This is the right wall of a walking toy dinosaur's body box. Datum: motor shaft centre, x toward the tail, y up to the back.

- Gearmotor, 22.5 mm high, against the inner face: 5.4 mm shaft; 4 mm peg, 2 mm high, at (-11, 0); a strap hook, 3 x 5 mm, standing 1 mm proud at (-30.5, 0).
- Two rails, 2.5 mm thick, at y = ±12.6. Upper tabs 12, 10 and 8 mm wide at x = -54.3, -19.2 and 18.4; lower tabs 8 mm at -48.4, -18 and 5.2.
- Bulkhead tabs, 8 x 2.5 mm, upright at (-71.3, -1.5) and leaning 10 degrees toward the head at (26.1, 7). A 2.3 mm screw in the end of each, its 4.4 mm head bearing on the outer face, holds the wall on.
- A cross-shaped post of 2.5 mm strips, 10 mm wide, at (-61, 0).
- Two leg pads with barbed 8 x 2.5 mm tabs: upright at (-18.3, 0), lengthwise at (-7.5, -18.3).

An eccentric turns 3.9 mm outside the inner face. The walker weighs 80 g. It should look like an animal's trunk. 20,000 a year, built by children without glue.

Everything in the box locates on this plate, so it is a flat profile with accurate holes: laser-cut plywood, which needs no tooling. At 2.5 mm thick it leaves 1.4 mm to the eccentric.

Slots for rails, bulkheads and post are 0.25 mm larger than their tabs both ways, so a child can push them together. The two pad slots keep that play across the ply but are exactly 8 mm long, so that the pads' barbs bite in their ends.

The peg's hole is 4.2 mm and sets the gearmotor's place lengthwise; the rails above and below keep it from turning. The shaft's hole is 7 mm, 0.8 mm clear all round, because the shaft runs in the gearbox and must not rub here. A window of 28.4 x 13 mm clears the hook and shows the motor.

The outline, about 117 x 45 mm, follows back and belly and closes round all the slots.

The part in build123d (millimetres):

```python
"""Right side plate."""

from build123d import *

PLY = 2.5
TAB_W, TAB_PLAY = 8, 0.25
SLOT_W = PLY + TAB_PLAY
POST_X = -61
RAIL_Y = 12.6
TOP_TABS = [(-54.3, 12), (-19.2, 10), (18.4, TAB_W)]  # middle, width
BELLY_TABS = [(-48.4, TAB_W), (-18, TAB_W), (5.2, TAB_W)]
WINDOW_X, WINDOW_L, WINDOW_H = -38.8, 28.4, 13  # clears the hook of the motor's strap
SHAFT_HOLE_D, PEG_HOLE_D = 7, 4.2  # for the TT gearmotor
PAD_FROM_SHAFT = 18.3  # the pads stand 1.1 clear of the circle that the discs sweep
CROSS_PAD_AT, BELLY_PAD_AT = (-PAD_FROM_SHAFT, 0), (-7.5, -PAD_FROM_SHAFT)
NECK_AT = (-71.3, -1.5)
TAIL_AT = (26.1, 7)
TAIL_TILT = 10
SIDE_OUTLINE = [
    (-71.7, 9.7), [(-62.5, 16.2), (-52, 19)], [(-15, 22), (19.7, 20.3)], [(39.3, 8), (21.3, -7.9)],
    [(16.6, -15), (9, -18.8)], [(0, -20.4), (-10, -22.6), (-19, -23), (-24, -22.3)],
    [(-31, -19.3), (-40, -17.9), (-48, -18.8), (-54, -20.3), (-57.5, -20.3)], [(-70, -13.4)], [(-72.3, -13.2)],
    [(-77.6, -1.5), (-71.7, 9.7)]]
POST_ROOT_W = 10  # the post's width where it passes through this plate
PEG_X = -11


def shape(outline):
    """The face inside an outline of lines, arcs and smooth curves."""
    with BuildSketch() as sketch:
        with BuildLine():
            here = outline[0]
            for run in outline[1:]:
                {1: Line, 2: ThreePointArc}.get(len(run), Spline)(here, *run)
                here = run[-1]
        make_face()
    return sketch.sketch


def cross(span):
    """The hole for the shoulder post."""
    with BuildSketch() as sketch:
        Rectangle(span, SLOT_W)
        Rectangle(SLOT_W, span)
    return sketch.sketch


peg_hole = True

with BuildPart() as plate:
    with BuildSketch():
        add(shape(SIDE_OUTLINE))
        Circle(SHAFT_HOLE_D / 2, mode=Mode.SUBTRACT)
        if peg_hole:
            with Locations((PEG_X, 0)):
                Circle(PEG_HOLE_D / 2, mode=Mode.SUBTRACT)
        with Locations((WINDOW_X, 0)):
            Rectangle(WINDOW_L, WINDOW_H, mode=Mode.SUBTRACT)
        with Locations((POST_X, 0)):
            add(cross(POST_ROOT_W + TAB_PLAY), mode=Mode.SUBTRACT)
        for tabs, y in ((TOP_TABS, RAIL_Y), (BELLY_TABS, -RAIL_Y)):
            for x, width in tabs:
                with Locations((x, y)):
                    Rectangle(width + TAB_PLAY, SLOT_W, mode=Mode.SUBTRACT)
        with Locations(Location(NECK_AT), Location(TAIL_AT, TAIL_TILT)):
            Rectangle(SLOT_W, TAB_W + TAB_PLAY, mode=Mode.SUBTRACT)
        with Locations(Location(CROSS_PAD_AT), Location(BELLY_PAD_AT, 90)):
            Rectangle(SLOT_W, TAB_W, mode=Mode.SUBTRACT)
    extrude(amount=PLY / 2, both=True)

result = plate.part
```
